In a seal-less pump, an outer magnet ring turned by the motor must drag an inner one round through a plastic cup. The inner magnet is 38 mm in diameter and 34 mm long, with eight poles on its outside. The cup's outside measures 43.6 mm at its front, the widest place beside the ring, and tapers slightly to the rear. Our ring sits in a cast-iron carrier with a 59 mm bore, 32 mm deep, which closes the flux. The drive runs at 3,440 rpm in dry air next to water of up to 45 °C. The pump takes 0.31 N m, and the coupling should not slip below 0.9 N m. We need 4,000 rings a year.

Torque depends on a small gap, matching poles and enough magnet. Ferrite reaches the target here at a low price, so I press the ring in a field, sinter it, and grind it to size. Eight poles on the bore face the eight on the inner magnet.

The bore is 44.8 mm. That leaves 0.6 mm to the cup at its widest place, for run-out and moulding tolerance. Magnet to magnet the radial gap is then 3.4 mm. I estimate slip at 1.1 N m cold and somewhat less in hot water, about three times the running torque.

The outside is 58.84 mm, which leaves a 0.08 mm layer of adhesive all round in the carrier. Pressing a brittle ring into iron could crack it. The wall is 7 mm thick and the length is the seat's full 32 mm.

It is a plain ring with 0.6 mm chamfers, because sharp ferrite edges chip.

CAD program (build123d, mm):

```python
"""Drive magnet. Eight poles on the bore"""

from build123d import *

DRIVE_BORE = 44.8
DRIVE_D = 59
DRIVE_L = 32
BOND_LINE = 0.08
UP = (Align.CENTER, Align.CENTER, Align.MIN)


def ring(bore, diameter, length):
    with BuildPart() as solid:
        Cylinder(diameter / 2, length, align=UP)
        Hole(bore / 2)
    return solid.part


stock = 0

with BuildPart() as magnet:
    add(ring(DRIVE_BORE - 2 * stock, DRIVE_D - 2 * BOND_LINE + 2 * stock, DRIVE_L))
    chamfer(magnet.edges().filter_by(GeomType.CIRCLE), 0.6 + stock)

result = magnet.part
```
